Four quadcopter arms meet at 90° to each other, and this plate closes the frame over their roots. Measured from the craft's centre along each arm, M2.5 threads lie at 34.5 mm on the centre line and at 64 mm, 15.2 mm to either side; the arm's recess ends at 67.9 mm, with a notch 6.6 mm wide running on to 71.3 mm. Rotor thrust can pull the inner thread with 91 N. On the two sides between arms, leg screws with 4.5 mm heads sit behind the plate at (±30.5, ±13.5) and (±55.5, ±13.5) mm, with x and y at 45° to the arms, and must be reachable with the plate on. Owners strap equipment to it with 20 mm straps. Outdoor use; 20,000 a year.

The plate works as a flat tie between twelve screws, so 1.6 mm FR4, drilled and routed at a board shop, gives the whole shape with no tooling.

At each arm a 6 mm nub enters the 6.6 mm notch, to locate the plate before any screw goes in. The two corners at each nub's root have a radius of 0.5 mm, cut with a 1 mm router, and pass the notch's sharp corners by 0.2 mm. With the 1 mm radius of the outline's other corners they would pass by only 0.01 mm and could bind, since routing strays by 0.1 mm or more. The sides are waisted to 48.5 mm from the centre. That leaves the outer leg screws outside the edge, about 3 mm clear of their heads; the inner four get 5.5 mm holes that pass a 4.5 mm head on its driver.

The strap slots are 6.4 mm wide and bowed to follow the waist, so the strip outside them stays 3.2 to 3.3 mm wide all along. A window opens between the three screws of each arm, and a port and two slots open the middle. How far the plate bends under 91 N at the inner screws is to be tested.

The model, in build123d:

```python
"""Top plate. The deck for strapped equipment: four waisted sides between the arm seats."""

from build123d import *

ARM_ANGLES = (45, 135, 225, 315)
BOARD_T = 1.6
SCREW_HOLE = 2.7
SCREW_X = 64.0
APEX_X = 34.5
DECK_Y = 15.2
DECK_EDGE_X = 67.6
NUB_X = 71.0
NUB_W = 6.0
NUB_ROOT_R = 0.5  # clears the sharp corners of the arm's notch
WINDOW_CORNER_R = 2.8
DECK_CORNER_Y, DECK_WAIST = 17.4, 48.5
DECK_WINDOW, DECK_WINDOW_R = ((37.4, 3.8), (60.0, 17.6)), 3.2
STRAP_SLOT_Y, STRAP_SLOT_HALF, STRAP_SLOT_W, STRAP_SLOT_BOW = 42.0, 12.0, 6.4, 1.2
DECK_SLOT_Y, DECK_SLOT = 24.5, (23.0, 2.6)
DECK_PORT_X, DECK_PORT = 13.5, (13.5, 30.0)
KEY_HOLE = 5.5  # passes a leg screw on its driver
LEG_X = 42.5
FLANGE_X = 43.0
FLANGE_PITCH = (25.0, 27.0)


def both_sides(half):
    """An outline from its points on the +y side."""
    return [*((x, -y) for x, y in half), *reversed(half)]


def four_corners(quarter):
    """An outline from its points in the first quadrant."""
    half = [*quarter, *((-x, y) for x, y in reversed(quarter))]
    return [*half, *((-x, -y) for x, y in half)]


def on_arms(*spots):
    """Where spots of an arm lie in the frame, for all four arms."""
    return [tuple(Vector(x, y).rotate(Axis.Z, a))[:2] for a in ARM_ANGLES for x, y in spots]


DECK_SPOTS = [(SCREW_X, DECK_Y), (SCREW_X, -DECK_Y), (APEX_X, 0)]
FLANGE_SPOTS = [(FLANGE_X - LEG_X + x, y) for x, y in four_corners([(FLANGE_PITCH[0] / 2, FLANGE_PITCH[1] / 2)])]
FLANGE_SCREW_SPOTS = [(s * (LEG_X + x), y) for s in (1, -1) for x, y in FLANGE_SPOTS]

(x, y), (nub, half) = (DECK_EDGE_X, DECK_CORNER_Y), (NUB_X, NUB_W / 2)
turned = lambda angle, *points: [tuple(Vector(*p).rotate(Axis.Z, angle))[:2] for p in points]
with BuildPart() as plate:
    with BuildSketch() as outline:
        with BuildLine():
            for angle in ARM_ANGLES:
                seat = turned(angle, (x, -y), (x, -half), (nub, -half), (nub, half), (x, half), (x, y))
                Polyline(seat)
                ThreePointArc(seat[-1], *turned(angle + 45, (DECK_WAIST, 0)), *turned(angle + 90, (x, -y)))
        make_face()
        # The eight corners at the nubs' roots lie nearest the centre
        fillet(outline.vertices().sort_by_distance((0, 0, 0))[8:], 1)
        fillet(outline.vertices().sort_by_distance((0, 0, 0))[:8], NUB_ROOT_R)
    extrude(amount=BOARD_T)
    with BuildSketch(mode=Mode.PRIVATE) as window:
        Polygon(*both_sides(DECK_WINDOW), align=None)
        fillet(window.vertices(), DECK_WINDOW_R)
    with BuildSketch():
        with PolarLocations(0, len(ARM_ANGLES), ARM_ANGLES[0]):
            add(window.sketch)
        for s in (1, -1):
            ends = STRAP_SLOT_Y + STRAP_SLOT_BOW
            SlotArc(Edge.make_three_point_arc((-STRAP_SLOT_HALF, s * ends), (0, s * STRAP_SLOT_Y), (STRAP_SLOT_HALF, s * ends)), STRAP_SLOT_W)
        with GridLocations(0, 2 * DECK_SLOT_Y, 1, 2):
            SlotOverall(*DECK_SLOT, rotation=90)
        with Locations((DECK_PORT_X, 0)):
            RectangleRounded(*DECK_PORT, WINDOW_CORNER_R)
    extrude(amount=BOARD_T, mode=Mode.SUBTRACT)
    with Locations(on_arms(*DECK_SPOTS)):
        Hole(SCREW_HOLE / 2)
    # Key holes over the inner leg screws, so that they are reached with the plate on
    with Locations([(x, y) for x, y in FLANGE_SCREW_SPOTS if abs(x) < DECK_WAIST]):
        Hole(KEY_HOLE / 2)

result = plate.part
```
